Design the cover for the small gear train that tilts a drone's camera. It is exposed under the nose and may take a knock in a bad landing. The datum is the tilt axis; x is measured sideways from the camera's middle.

- It fits over a fixed plate, x = 10.5 to 11.6, about 10 mm high, rounded in front and running back to 18.8 mm behind the axis.
- A lug on the plate, 2.6 mm high, reaches x = 13.7. Its front face is 4 mm ahead of the axis. It takes a 1.2 mm screw from the front, at x = 12.5 and 4.3 mm above the axis.
- On the axis, a toothed sector of 4.6 mm radius reaches x = 13.35, and its hub x = 16.2, inside a spring 5.3 mm across. The spring's fixed leg stands 3.4 mm ahead of the axis and reaches x = 13.8.
- An idler turns loose on a 2 mm pin, 7.6 mm behind the axis. Its outer face is at x = 13.0 and must not creep outward. It has a moulding mark up to 0.5 mm high, 2.3 mm from its centre. The servo's gear, 7.6 mm across and 14.4 mm behind the axis, has the same face and mark.
- One per drone, 60,000 a year.

A shallow cup in ABS, injection moulded, covers everything. Its walls are mostly 1.1 mm, and 0.9 mm in the flat face over the gears, but 3 mm round the front, which gives the screw's well its depth, and 2.2 mm under the lower of the two steps on its outside; both places may show sink marks. Its hollow fits closely round the fixed plate, so the plate locates it and a single screw is enough. The screw's head sits in a 2.5 mm well and clamps 0.9 mm of wall against the lug.

The round front is 16.2 mm across, and an arm 12.4 mm high runs back over the gears. Over most of the train the inside lies at x = 13.7, which leaves 0.7 mm over the faces of the idler and the servo's gear. Their moulding marks need that depth: with the inside at x = 13.5, a full 0.5 mm mark on the servo's gear would just touch the cover, and one on the idler would run 0.1 mm into it when the idler rests against its pad. At x = 13.7 the marks clear the cover by 0.2 mm and 0.1 mm. The spring and hub need more depth, so the outside rises there in two round steps to x = 17.6. The pocket under them ends at 16.4, clear of the hub by 0.2 mm.

A pad 2.8 mm across stands opposite the idler's centre and stops 0.1 mm from it. It keeps the gear on its pin without a clip, and its 1.4 mm radius stays inside the moulding mark.

CAD program (CadQuery, mm):

```python
"""Right cheek. Covers the tilt gears and the bias spring. The tilt axis runs along x at y = -64.6, z = 20.6; the front is toward -y, and z points up."""

import math
import cadquery as cq

CORE_DRAFT = math.tan(math.radians(0.6))  # bosses, ribs and bores
GATE_ROOM = 0.5
TINY_CLEAR = 1.4
TILT_Y = -64.6
TILT_Z = 20.6
YOKE_HALF = 10.5
CHEEK_R, CHEEK_X, CHEEK_WALL, CHEEK_ARM = 8.1, 14.6, 1.1, (6.2, -44.6)
CHEEK_STEPS = [(6.3, 15.9), (4.2, 17.6)]  # radius, x
CHEEK_SCREW, CHEEK_WELL = (12.5, 24.9), 2.5  # x and z, diameter
CHEEK_SEAT, LUG_Y, LUG_X = TILT_Y - 4.9, (TILT_Y - 4, TILT_Y - 1.3), 13.7
CHEEK_INSIDE = CHEEK_X - CHEEK_WALL + 0.2  # deeper, to clear the gears' moulding marks
TILT_PLAY = 0.1
MODULE = 0.4
TILT_TEETH = 21
PINION_TEETH = 17
GEAR_X = 11.7
PINION_W = CHEEK_X - CHEEK_WALL - GATE_ROOM - GEAR_X
THRUST_PAD = 2.8
IDLER_Y = TILT_Y + MODULE * (TILT_TEETH + PINION_TEETH) / 2


def outline(x, y, z, front, back, inset=0.0):
    """A closed wire at x around the ranges y and z, with front and back corner radii, moved inward by inset."""
    y0, y1, z0, z1 = y[0] + inset, y[1] - inset, z[0] + inset, z[1] - inset
    f, b = front - inset, back - inset
    return (
        cq.Workplane("YZ", origin=(x, 0, 0))
        .moveTo(y1, z0 + b)
        .lineTo(y1, z1 - b)
        .tangentArcPoint((-b, b))
        .lineTo(y0 + f, z1)
        .tangentArcPoint((-f, -f))
        .lineTo(y0, z0 + f)
        .tangentArcPoint((f, -f))
        .lineTo(y1 - b, z0)
        .tangentArcPoint((b, b))
        .close()
        .val()
    )


def stack(y, z, front, back, *levels):
    """A solid through one outline at levels (x, inset)."""
    wires = [outline(x, y, z, front, back, inset) for x, inset in levels]
    return cq.Workplane(obj=cq.Solid.makeLoft(wires, True))


def turned(y, z, *rings):
    """A round body along x at (y, z) through rings (x, radius)."""
    rim = [(rings[0][0], 0), *rings, (rings[-1][0], 0)]
    return cq.Workplane("XY", origin=(0, y, z)).polyline(rim).close().revolve(360, (0, 0, 0), (1, 0, 0))


def cheek_room():
    """The hollow of the cover, which the fixed plate closes."""
    half, back = CHEEK_ARM[0] - CHEEK_WALL, CHEEK_ARM[1] - CHEEK_WALL
    return stack((TILT_Y - half, back), (TILT_Z - half, TILT_Z + half), half - 0.1, 0.6, (YOKE_HALF, 0), (CHEEK_INSIDE, 0.04))


def cheek_lug(play):
    """The room for the lug on the fixed plate, which takes the cover's screw."""
    z = CHEEK_SCREW[1]
    return stack((LUG_Y[0] + play, LUG_Y[1]), (z - 1.3, z + 1.3), 0.5, 0.5, (YOKE_HALF - 1, -play - 0.04), (LUG_X + play, -play))


def cheek_well():
    x, z = CHEEK_SCREW
    start, end = TILT_Y - 10, LUG_Y[0] + 0.1
    return (
        cq.Workplane("XY", origin=(x, 0, z))
        .polyline([
            (0, start),
            ((CHEEK_WELL + 0.1) / 2, start),
            (CHEEK_WELL / 2, CHEEK_SEAT),
            (TINY_CLEAR / 2, CHEEK_SEAT),
            (TINY_CLEAR / 2, end),
            (0, end),
        ])
        .close()
        .revolve(360, (0, 0, 0), (0, 1, 0))
    )


def cheek_cover():
    """It fits over the fixed plate, and one screw holds it to the lug."""
    (step_r, step_x), (cap_r, cap_x) = CHEEK_STEPS
    dome = turned(
        TILT_Y, TILT_Z,
        (YOKE_HALF, CHEEK_R), (CHEEK_X - 0.4, CHEEK_R - 0.05), (CHEEK_X, CHEEK_R - 0.45),
        (CHEEK_X, step_r), (step_x - 0.3, step_r), (step_x, step_r - 0.3),
        (step_x, cap_r), (cap_x - 0.3, cap_r), (cap_x, cap_r - 0.3),
    )
    arm = stack(
        (TILT_Y, CHEEK_ARM[1]), (TILT_Z - CHEEK_ARM[0], TILT_Z + CHEEK_ARM[0]), 1, 1,
        (YOKE_HALF, 0), (CHEEK_X - 0.3, 0.05), (CHEEK_X, 0.35),
    )
    cap_room = turned(TILT_Y, TILT_Z, (CHEEK_X - 1.2, cap_r - 0.4), (cap_x - 1.2, cap_r - 1))
    return dome.union(arm).cut(cheek_room()).cut(cap_room).cut(cheek_lug(0.1)).cut(cheek_well())


pad_tip = GEAR_X + PINION_W + TILT_PLAY
pad = turned(
    IDLER_Y, TILT_Z,
    (pad_tip, THRUST_PAD / 2),
    (CHEEK_INSIDE, THRUST_PAD / 2 + CORE_DRAFT * (CHEEK_INSIDE - pad_tip)),
)

result = cheek_cover().union(pad)
```
